A driverless carrier's battery stands over a 400 x 270 mm opening in the floor plate. A part is needed that closes this opening and guides the battery into place as it is lowered. Take the opening's centre, on the floor plate's top, as datum.

- Battery: 55 kg, body 440 x 320 mm, feet 6 mm thick and 482 mm long overall.
- Four M8 threads in the floor plate at (±230, ±120); the battery's feet have matching holes.
- Bay walls stand at y ±176. Lengthwise there is room from x -244 to 250.
- The battery may rise no more than 3 mm, because of the leads above it.
- The weight rests on the floor plate round the opening. Driving shocks go into the four screws.
- Dry, dusty hall; 200 a year.

The floor plate carries the weight, so this part only has to close a hole and guide a box. A channel of 2 mm DC01 does both with the help of two pins, has two bends and no welds, and lifts the battery by just those 2 mm. It is zinc-plated.

The channel is 484 mm long, enough to lie under the whole length of the battery's feet. It is 330 mm wide outside and 326 inside, so the 320 mm battery drops in with 3 mm a side. Its walls stand 40 mm high: they catch the battery before its holes meet the threads, should a pin bend. They leave 11 mm to each bay wall.

Four 9 mm holes at 460 x 240 mm let the battery's own M8 screws clamp the tray against the floor plate, so it needs no fixings of its own once they are in. Until then the tray alone lies loose: a battery that touches a wall can push it up to 11 mm aside, and nothing guides the battery lengthwise, where its feet have only 3 mm to spare at the -X end. So two pointed M8 pins, a tool that serves every carrier, are first screwed through the tray into diagonally opposite threads, up to the end of their own thread, to stand upright and 220 mm above the floor plate. So they catch the battery's feet before these sink between their neighbours, and end 40 mm above its top, where a hand can unscrew them. They hold the tray, draw the battery's holes into line both ways, and make room for the last two screws when the other two are in. The ends stay open, which saves two bends and lets dust be swept out.

CAD program (CadQuery, mm):

```python
"""Battery tray."""

import cadquery as cq

SKIN, SKIN_R = 2, 2
BATTERY_SIZE = (440, 320, 178)
BATTERY_BOLTS = (460, 240)
CLEAR = {3: 3.4, 4: 4.5, 5: 5.5, 6: 6.6, 8: 9, 10: 11}
BASE = (True, True, False)


def block(length, width, height, r, z0=0):
    """Block standing on z0, its two long bottom edges rounded to r."""
    return (
        cq.Workplane("XY", origin=(0, 0, z0))
        .box(length, width, height, centered=BASE)
        .faces("<Z")
        .edges("|X")
        .fillet(r)
    )


half = BATTERY_SIZE[1] / 2 + 5
length = BATTERY_BOLTS[0] + 2 * 12

tray = block(length, 2 * half, 40, SKIN_R + SKIN)
inside = block(length, 2 * (half - SKIN), 40 - SKIN, SKIN_R, SKIN)

# two opposite ones take the guide pins while the battery comes down
bolts = cq.Workplane("XY").rarray(*BATTERY_BOLTS, 2, 2).circle(CLEAR[8] / 2).extrude(SKIN)

result = tray.cut(inside).cut(bolts)
```
